- Passes a servo motor's torque to the gear that swings a palletizing robot.
- Datum: the motor's flange face. The shaft is 35 mm across and ends at 79 mm, with an M8 thread in its end. A collar ends at 8 mm. The key is 10 mm wide, 60 mm long and stands 3 mm proud.
- Mating gear: 107 teeth, module 2.5, 20 degrees, hardened, teeth thinned by 0.15 mm. It lies from 50 to 80 mm, with its axis 171.25 mm away.
- Room round the teeth: 92 mm across.
- Torque 28 N m rated, 71 N m peak, both ways, up to 2,960 rpm, in grease.
- A 35.6:1 reducer follows. Play from this mesh should stay below 0.5 mm at a tool 3.1 m out.
- 400 a year.

The centre distance fixes the teeth: 2 × 171.25 / 2.5 - 107 = 30. They are hobbed 32 mm wide, so they cover the gear's 30 mm face.

Peak tooth force is 71 / 0.0375 = 1.9 kN. With a form factor of about 2.5 that bends the root at some 63 MPa. Wear on a reversing drive matters more, so I take 16MnCr5, case-hardened to 58 HRC and ground.

The hub is 54 mm across, below the 68.75 mm root circle, so the hob runs out freely. It leaves 6.2 mm over the broached keyway.

The pinion is 72 mm long. It sits on the collar and ends 1 mm beyond the shaft, so a washer there clamps the pinion and not the shaft.

Teeth thinned by 0.15 mm give 0.3 mm of play in the mesh, which is 0.2 mm at the tool.

CAD program (CadQuery, mm):

```python
"""Swing pinion; z = 0 is its toothed end, 80 mm from the motor's flange face, and z rises toward the motor."""

import math
import cadquery as cq

EDGE = 0.6
SHELF_Z = 432
MODULE = 2.5
PINION_TEETH = 30
GEAR_Z = 352
GEAR_W = 30
BACKLASH = 0.15

BIG_SHAFT, BIG_KEY = 35, (10, 3)  # 6 kW: 28 N m at 2000 rpm, 4000 rpm at most


def polar(r, angle):
    return r * math.cos(math.radians(angle)), r * math.sin(math.radians(angle))


def gear_outline(workplane, teeth):
    """Involute spur teeth of 20 degrees, the first on +X."""
    pitch, pressure = MODULE * teeth / 2, math.radians(20)
    base, root, tip = pitch * math.cos(pressure), pitch - 1.25 * MODULE, pitch + MODULE

    def involute(r):
        a = math.acos(base / r)
        return math.tan(a) - a

    def half(r):
        return math.degrees((math.pi * MODULE / 2 - BACKLASH) / (2 * pitch) + involute(pitch) - involute(max(r, base)))

    low = max(base, root + 0.3 * MODULE)
    radii = [low + (tip - low) * k / 4 for k in range(5)]
    foot = half(low) + math.degrees(0.2 * MODULE / root)
    outline = workplane.moveTo(*polar(root, -foot))
    for k in range(teeth):
        at, after = 360 * k / teeth, 360 * (k + 1) / teeth
        outline = (
            outline.lineTo(*polar(low, at - half(low)))
            .spline([polar(r, at - half(r)) for r in radii[1:]], includeCurrent=True)
            .threePointArc(polar(tip, at), polar(tip, at + half(tip)))
            .spline([polar(r, at + half(r)) for r in radii[-2::-1]], includeCurrent=True)
            .lineTo(*polar(root, at + foot))
            .lineTo(*polar(root, after - foot))
        )
    return outline.close()


PINION_HUB = 54
PINION_L = SHELF_Z - GEAR_Z - 8


def pinion_blank():
    """A turned piece with every outer edge chamfered."""
    tip, hub, bore = MODULE * (PINION_TEETH + 2) / 2, PINION_HUB / 2, BIG_SHAFT / 2
    shoulder = GEAR_W + 2
    return (
        cq.Workplane("XZ")
        .polyline([
            (bore + EDGE, 0),
            (tip - EDGE, 0),
            (tip, EDGE),
            (tip, shoulder - EDGE),
            (tip - EDGE, shoulder),
            (hub, shoulder),
            (hub, PINION_L - EDGE),
            (hub - EDGE, PINION_L),
            (bore + EDGE, PINION_L),
            (bore, PINION_L - EDGE),
            (bore, EDGE),
        ])
        .close()
        .revolve(360, (0, 0, 0), (0, 1, 0))
    )


def tooth_gaps(teeth):
    ring = cq.Workplane("XY", origin=(0, 0, -1)).circle(MODULE * (teeth + 4) / 2)
    return gear_outline(ring, teeth).extrude(GEAR_W + 4)


def keyway(length):
    """DIN 6885."""
    return cq.Workplane("XY").box(BIG_SHAFT / 2 + BIG_KEY[1] + 0.3, BIG_KEY[0], length, centered=(False, True, False))


result = pinion_blank().cut(tooth_gaps(PINION_TEETH)).cut(keyway(PINION_L))
```
